The bottom of a welded kitchen cabinet that houses electrical boxes and a drain hose. It closes the cabinet from below and keeps the feet of the frame square.

Datum: centreline, front faces of the front posts, lower ends of the posts.
- Four posts, 25 mm square. Their outer faces lie 255 mm either side of the centreline, and at 0 and 576 mm from front to back.
- Side panels lie on the posts' outer faces, so nothing may stand beyond them.
- Leg plates 86 mm square close the corners from below, level with the post ends, and are to be joined to the floor.
- A 40 mm drain hose passes straight down on the centreline, 175 mm back.
- The lowest equipment hangs 37 mm above the post ends; none stands on the floor.
- Wet kitchen, wiped out through a front door.
- 400 a year.

Nothing stands on this floor, so it needs stiffness and joining edges more than thickness. I use 1 mm 304 stainless, laser cut and folded on the brake.

All four edges fold down by 25 mm. That stiffens the sheet and brings the edges down to the post ends, where they meet the leg plates for welding. The top lies 25 mm above the datum, 12 mm under the lowest equipment. With the edges turned down, the top is a plain surface with no upstand of its own to hold water.

Each corner is notched 25.2 mm square, which lets a 25 mm post in with 0.2 mm to spare and leaves a gap that TIG closes easily. The notches also separate the flanges, so no corner has to be folded or welded shut. The hose hole is 42 mm, 1 mm clear all round.

The model, in CadQuery:

```python
"""Floor. An upturned tray, notched round the posts. z = 0 is its top, 25 above the lower ends of the posts."""

import cadquery as cq

THIN = 1.0
FRAME_X, FRAME_FRONT, FRAME_REAR = 255, 92, 668
POST = 25
SINK_Y = 267
PIPE_D = 40

long, notch = FRAME_REAR - FRAME_FRONT, POST + 0.2

# Sheet bent down at the left and right
sides = (
    cq.Workplane("XY", origin=(0, notch, -POST))
    .box(2 * FRAME_X, long - 2 * notch, POST, centered=(True, False, False))
    .edges(">Z and |Y")
    .fillet(2 * THIN)
    .faces("<Z or <Y or >Y")
    .shell(-THIN)
)

# Sheet bent down at the front and rear
ends = (
    cq.Workplane("XY", origin=(0, 0, -POST))
    .box(2 * (FRAME_X - notch), long, POST, centered=(True, False, False))
    .edges(">Z and |X")
    .fillet(2 * THIN)
    .faces("<Z or <X or >X")
    .shell(-THIN)
)

result = (
    sides.union(ends)
    .faces(">Z")
    .workplane(origin=(0, SINK_Y - FRAME_FRONT, 0))
    .hole(PIPE_D + 2)
)
```
